The carrier joins a contactor's magnet to its three moving contacts and slides 9 mm. Sizes are in mm, forward from the armature's back or out from the centre.
- Armature: 36 thick. A key, 10 x 1.5, crosses it 4.5 behind its back and pulls with 145 N.
- Two return springs, 10.2 inside, at ±(15, 28), met blind in assembly.
- Contact bridges at pitch 34, seated at 22.7: 6 thick, 16 wide, with a neck 13.4 wide and 12.2 long. Each lifts 3 when closed, against a spring 16 long at rest, 5.5 inside, 35 N closed.
- Housing: ribs 42.6 apart, room 90.6 wide, an opening 21.1 x 12.5 for each pole, buffers at 3 forward.
- Front head: seated at 47.7, T-slot 9.3 wide, mouth 5.3.
- Side auxiliary block or reversing interlock, on either side: its peg takes a socket 3.2 square, centred 8.2 forward, through the middle window in the housing's side.

Arcs burn next to it. Plan for 30,000 a year.

One piece has to insulate three poles from each other and from the magnet, next to arcs. I compression mould it in BMC, which doesn't melt there.

Each pole gets a column of 20.6 x 12 mm, hollow behind the bridge with 2.5 mm walls. The first 7 mm of its window is 13.8 mm wide and guides the bridge's neck; with the bridge lifted 3 mm, 4 mm of guide still holds it. Above that the window is 16.4 mm wide, so the 16 mm bridge slides in and drops into place.

Two cheeks reach back over the armature and take the key. Below each key slot 3.65 mm is left. As a simple beam it sees 72.5 x 10.2 / 8 = 92 N mm on 5.9 mm³, about 16 MPa.

The return springs' pegs taper from 10 to 8.2 mm, so that they find the springs unseen. A T-rail, 9 mm wide on a 5 mm neck, takes the front head.

The model, in CadQuery:

```python
"""Carrier. z runs forward from the mounting panel; the armature's back, at rest, is at ARMATURE_Z = 56.3."""

import cadquery as cq

DRAFT, WALL, PLAY, SLIP = 0.5, 2.5, 0.3, 0.1  # PLAY and SLIP: a side, for running and for slip fits
SIDES = (1, -1)
POLE_PITCH = 34
POLES = (-POLE_PITCH, 0, POLE_PITCH)
CONTACT_GAP, OVERTRAVEL = 6, 3
STROKE = CONTACT_GAP + OVERTRAVEL
STACK = 36
CORE_H = 18.5
ARMATURE_H = 23
CUSHION = (6, 41, 4)
CUSHION_SQUEEZE = 0.4
WELL_Z = 2.2
CORE_Z = WELL_Z + CUSHION[2] - CUSHION_SQUEEZE
POLE_FACE_Z = CORE_Z + CORE_H
ARMATURE_Z = POLE_FACE_Z + STROKE + ARMATURE_H
KEY_W = 10
KEY_T = 1.5
KEY_DEPTH = 4.5
CARRIER_Z, BAR_Z = ARMATURE_Z + 3, 64
THICK_WALL = 3
BAR_W = 16
BAR_T = 5
TIP = (14, 12, 2)
BAR_TOP = BAR_Z + BAR_T
BRIDGE_Z = BAR_TOP + 2 * TIP[2] + CONTACT_GAP
NECK = (13.4, 12.2)
PEG_D = 4.8
PEG_H = 1.5
CARRIER, COLUMN, COLUMN_Z, WINDOW_Z, GUIDE_H = (89.4, 42), (20.6, 12), 104, 101, 7
CHEEK_W, CHEEK_H, EAR = 44, 9, (13, 20)
RETURN_AT, RETURN_PEG, RETURN_PEG_BORE, RETURN_PEG_H = (15, 28), 10, 5.5, 5
RAIL_NECK, RAIL_HEAD, RAIL_STEP, RAIL_L = 5, 9, 3, 6
SIDE_SOCKET, SIDE_SOCKET_Z = (3.2, 3.2), 64.5
RETURN_SEATS = [(s * RETURN_AT[0], s * RETURN_AT[1]) for s in SIDES]
RAIL_TOP = COLUMN_Z + 2 * RAIL_STEP


def rounded(size, places, radius):
    """Rectangles with rounded corners."""
    return cq.Sketch().push(places).rect(*size).reset().vertices().fillet(radius)


def grown(size, by):
    return (size[0] + 2 * by, size[1] + 2 * by)


def at_poles(level):
    return [(x, level) for x in POLES]


def carrier_windows():
    """Half of each bridge window, narrow where it guides the bridge's neck, and one slot for the key."""
    start = COLUMN[1] / 2 + 0.5
    windows = (
        cq.Workplane("XZ", origin=(0, CARRIER[1] / 2, 0))
        .center(0, ARMATURE_Z - KEY_DEPTH)
        .rect(*grown((KEY_W, KEY_T), SLIP))
        .extrude((CARRIER[1] - STACK) / 2)
    )
    for width, sill in ((NECK[0] + 0.4, BRIDGE_Z), (BAR_W + 0.4, BRIDGE_Z + GUIDE_H)):
        windows = windows.union(
            cq.Workplane("XZ", origin=(0, start, 0))
            .pushPoints(at_poles((WINDOW_Z + sill) / 2))
            .rect(width, WINDOW_Z - sill + 0.1)
            .extrude(start, taper=DRAFT)
        )
    return windows


def column_hollows():
    return (
        cq.Workplane("XY", origin=(0, 0, ARMATURE_Z))
        .placeSketch(rounded(grown(COLUMN, -WALL), at_poles(0), 1))
        .extrude(BRIDGE_Z - THICK_WALL - ARMATURE_Z, taper=DRAFT)
    )


def side_socket():
    """Takes the peg of a side auxiliary block or reversing interlock, behind the housing's middle window."""
    face = POLE_PITCH + COLUMN[0] / 2
    return (
        cq.Workplane("ZY", origin=(face + 1, 0, SIDE_SOCKET_Z))
        .rect(*SIDE_SOCKET)
        .extrude(1 + WALL + PLAY, taper=DRAFT)
    )


plate = (
    cq.Workplane("XY", origin=(0, 0, ARMATURE_Z))
    .placeSketch(rounded(CARRIER, [(0, 0)], 2))
    .extrude(CARRIER_Z - ARMATURE_Z, taper=DRAFT)
)
ear_places = [(s * RETURN_AT[0], s * (RETURN_AT[1] + (EAR[0] - EAR[1]) / 2)) for s in SIDES]
ears = (
    cq.Workplane("XY", origin=(0, 0, ARMATURE_Z))
    .placeSketch(rounded(EAR, ear_places, 5))
    .extrude(CARRIER_Z - ARMATURE_Z, taper=DRAFT)
)
# The YX workplanes face down; their points are (y, x)
cheek = (CARRIER[1] - STACK) / 2 - 0.2
cheeks = (
    cq.Workplane("YX", origin=(0, 0, ARMATURE_Z))
    .pushPoints([(s * (CARRIER[1] - cheek) / 2, 0) for s in SIDES])
    .rect(cheek, CHEEK_W)
    .extrude(CHEEK_H, taper=DRAFT)
)
columns = (
    cq.Workplane("XY", origin=(0, 0, CARRIER_Z))
    .pushPoints(at_poles(0))
    .rect(*COLUMN)
    .extrude(COLUMN_Z - CARRIER_Z, taper=DRAFT)
)
carrier = plate.union(ears).union(cheeks).union(columns).cut(column_hollows())

windows, socket = carrier_windows(), side_socket()
carrier = carrier.cut(windows).cut(windows.mirror("XZ")).cut(socket).cut(socket.mirror("YZ"))

# Spring pegs, coned where they find their springs blind, and the T-rail for the coupling head
spring_pegs = (
    cq.Workplane("YX", origin=(0, 0, WINDOW_Z + 0.5))
    .pushPoints([(0, x) for x in POLES])
    .circle(PEG_D / 2)
    .extrude(PEG_H + 0.5, taper=DRAFT)
)
return_pegs = (
    cq.Workplane("YX", origin=(0, 0, ARMATURE_Z))
    .pushPoints([(y, x) for x, y in RETURN_SEATS])
    .circle(RETURN_PEG / 2)
    .extrude(RETURN_PEG_H, taper=10)
)
return_bores = (
    cq.Workplane("XY", origin=(0, 0, ARMATURE_Z - RETURN_PEG_H))
    .pushPoints(RETURN_SEATS)
    .circle(RETURN_PEG_BORE / 2)
    .extrude(RETURN_PEG_H, taper=DRAFT)
)
neck, head, step = RAIL_NECK / 2, RAIL_HEAD / 2, COLUMN_Z + RAIL_STEP
rail_half = [(neck, COLUMN_Z), (neck, step), (head, step), (head, RAIL_TOP)]
rail = (
    cq.Workplane("XZ")
    .polyline(rail_half + [(-x, z) for x, z in reversed(rail_half)])
    .close()
    .extrude(RAIL_L / 2, both=True)
)
carrier = carrier.union(spring_pegs).union(return_pegs).cut(return_bores).union(rail)

result = carrier
```
